Where a circuit card leaves the rear of a shielded 25 GBd module, a slot remains between the card and the metal wall above it, and this piece must damp the noise that escapes there. The card rests on fixed ledges and may be 0.9 to 1.1 mm thick; the wall's land lies 1.8 mm above those ledges, 13.8 mm wide and 2.2 mm deep from front to back. Bare metal can't touch the card, because fast tracks run under the slot. The piece should also hold the card down on its ledges, at any card thickness. Needed: 100,000 a year.

Since metal can't close the slot, a lossy filler has to. I use silicone filled with insulated iron powder, which absorbs the noise without shorting the tracks.

The space over the card is 0.9 mm for the thinnest card and 0.7 mm for the thickest. A sheet 1.0 mm thick is then squeezed by 10 to 30%, so it always fills the height and always presses the card down.

In plan it is 13.4 x 2.0 mm. That leaves 0.2 mm at each end and 0.1 mm front and back. Squeezed, the rubber bulges a little past the land, where the slot is open. It is die-cut from self-adhesive sheet, with corners of 0.5 mm radius, and stuck to the land before the card goes in.

The model, in CadQuery:

```python
"""Absorber."""

import cadquery as cq

PAD_CORNER = 0.5
ABSORBER, ABSORBER_T = (13.4, 2.0), 1.0

result = (
    cq.Workplane("XY")
    .rect(*ABSORBER)
    .extrude(ABSORBER_T)
    .edges("|Z")
    .fillet(PAD_CORNER)
)
```
